This is the moving piece of a robot joint's holding brake. Six springs, 82 N together on a 53 mm circle, push it against a lining disc 48 mm across. When powered, a ring magnet pulls it back 0.2 mm.

The magnet's poles are rings of 32 to 38 mm and 48 to 58 mm, and at full pull 0.21 mWb passes between them through this piece. Three fixed posts, 4.5 mm across, stand on the 53 mm circle at 60, 180 and 300 degrees. They guide the piece and take its share of the torque, 0.63 Nm. M2 screw heads, 3.8 mm across, stand in its way on the same circle at 0, 120 and 230 degrees.

A hub 30 mm across turns in the middle. The posts' length will be cut to suit your thickness, up to 2 mm. Build quantity is 1,000 a year.

A flat ring of mild steel does the whole job: it closes the magnet's circuit and presses the disc. It covers both poles, 32 to 58 mm, and so clears the hub by 1 mm.

The thickness follows from the flux. At the inner pole's edge 1.5 mm gives π × 38 × 1.5 = 179 mm², so 0.21 mWb makes 1.2 T, and the steel isn't saturated.

Three slots, 4.6 mm wide and open to the rim, slide on the posts with 0.1 mm play. Each takes only 0.63 / 0.0265 / 3 = 8 N. Three notches of 4.4 mm clear the screw heads.

The blank is laser-cut from DC01 sheet. The guide slots are then milled, because the piece slides on their walls. Both faces are ground, since flatness and thickness count directly in a 0.2 mm gap. Tumbling takes off the burrs and phosphating protects the steel.

The part in FreeCAD (millimetres):

```python
"""Armature. Slides on the three spacers, which take its torque in milled slots. It and the disc are ground, so the air gap holds within 0.08."""

import FreeCAD as App
import Part
from FreeCAD import Vector

BRAKE_D = 58
BRAKE_BORE = 32
BRAKE_SHEET = 1.5
BRAKE_PCD = 53
SPACER_ANGLES = (60, 180, 300)
BRAKE_SCREW_ANGLES = (0, 120, 230)
BRAKE_SCREW_ROOM = 4.4
SPACER_SLOT_W = 4.6


def open_slot(radius, width, angle):
    """A round-ended slot that runs out of the rim along +x, turned by angle about Z."""
    r = width / 2
    end = radius + 2 * width
    inner = Part.Arc(Vector(radius, r, 0), Vector(radius - r, 0, 0), Vector(radius, -r, 0)).toShape()
    sides = Part.makePolygon([
        Vector(radius, -r, 0),
        Vector(end, -r, 0),
        Vector(end, r, 0),
        Vector(radius, r, 0),
    ])
    profile = Part.Face(Part.Wire([inner] + sides.Edges))
    slot = profile.extrude(Vector(0, 0, BRAKE_SHEET))
    return slot.rotated(Vector(0, 0, 0), Vector(0, 0, 1), angle)


def brake_ring():
    """Notched for the heads of the three M2 screws."""
    ring = Part.makeCylinder(BRAKE_D / 2, BRAKE_SHEET)
    ring = ring.cut(Part.makeCylinder(BRAKE_BORE / 2, BRAKE_SHEET))
    return ring.cut([open_slot(BRAKE_PCD / 2, BRAKE_SCREW_ROOM, a) for a in BRAKE_SCREW_ANGLES])


result = brake_ring().cut([open_slot(BRAKE_PCD / 2, SPACER_SLOT_W, a) for a in SPACER_ANGLES])
Part.show(result)
```
